- Keeps a robot's battery from jumping out of its tray when the wheels hit a door sill. Separate stops hold it fore and aft.
- Battery: 180 mm wide, 170 long, 135 high, 5.6 kg. It slides in and out lengthwise with this part in place.
- Tray: 190 mm wide outside, with sides 25 mm high and a 2.28 mm floor, lying on the base plate.
- Base plate: M4 threads 112 mm either side of the centre line, level with the middle of the battery.
- Height free above the base plate: 181 mm.
- Load: a net upward jolt of 2 g, so 5.6 x 9.81 x 2 = 110 N.
- Dry, indoors; 20 a year.

One hoop over battery and tray is enough, since the stops and the tray's sides take the other directions. It is a 30 mm strip of 2.28 mm 5052, laser-cut and bent four times, with a foot each side.

The jolt decides the thickness. Spread over a 191 mm span, 110 N gives 110 x 191/8 = 2,630 N mm, and the strip sees 2,630/(30 x 2.28²/6) = 101 MPa. The alloy yields near 190 MPa. By the same cautious sum, a 1.52 mm strip would reach 227 MPa.

Inside, the hoop is 191.4 mm wide, 0.7 mm clear of the tray on each side. Its top leaves 1.5 mm above the battery: enough for it to slide, too little for it to gather speed in a jolt. Overall height is 141 mm. The feet are 22 mm long, each with one 4.5 mm hole over its thread.

The model, in CadQuery:

```python
"""Battery strap."""

import cadquery as cq

BRACKET = 2.28
BRACKET_BEND = 2.5
CLEAR = {3: 3.4, 4: 4.5, 5: 5.5, 6: 6.6}
BATTERY = (180, 170, 135)
HOOP_W, HOOP_L, HOOP_FOOT, HOOP_PLAY = 196, 30, 22, 1.5
HOOP_H = BRACKET + BATTERY[2] + HOOP_PLAY + BRACKET
HOOP_HOLES = [(s * (HOOP_W / 2 + 14), 0) for s in (1, -1)]


def hat(width, height, foot, length):
    """Top-hat strap of bent sheet, standing on z = 0."""
    x, t = width / 2, BRACKET
    upper = [(-x - foot, t), (-x, t), (-x, height), (x, height), (x, t), (x + foot, t)]
    lower = [(x + foot, 0), (x - t, 0), (x - t, height - t), (t - x, height - t), (t - x, 0), (-x - foot, 0)]
    body = cq.Workplane("XZ").polyline(upper + lower).close().extrude(length / 2, both=True)

    # inside and outside corner of each bend
    for s in (1, -1):
        for px, pz, radius in [
            (x, t, BRACKET_BEND),
            (x - t, 0, BRACKET_BEND + t),
            (x - t, height - t, BRACKET_BEND),
            (x, height, BRACKET_BEND + t),
        ]:
            corner = cq.selectors.NearestToPointSelector((s * px, 0, pz))
            body = body.edges("|Y").edges(corner).fillet(radius)
    return body


strap = hat(HOOP_W, HOOP_H, HOOP_FOOT, HOOP_L)
holes = cq.Workplane("XY").pushPoints(HOOP_HOLES).circle(CLEAR[4] / 2).extrude(BRACKET)

result = strap.cut(holes)
```
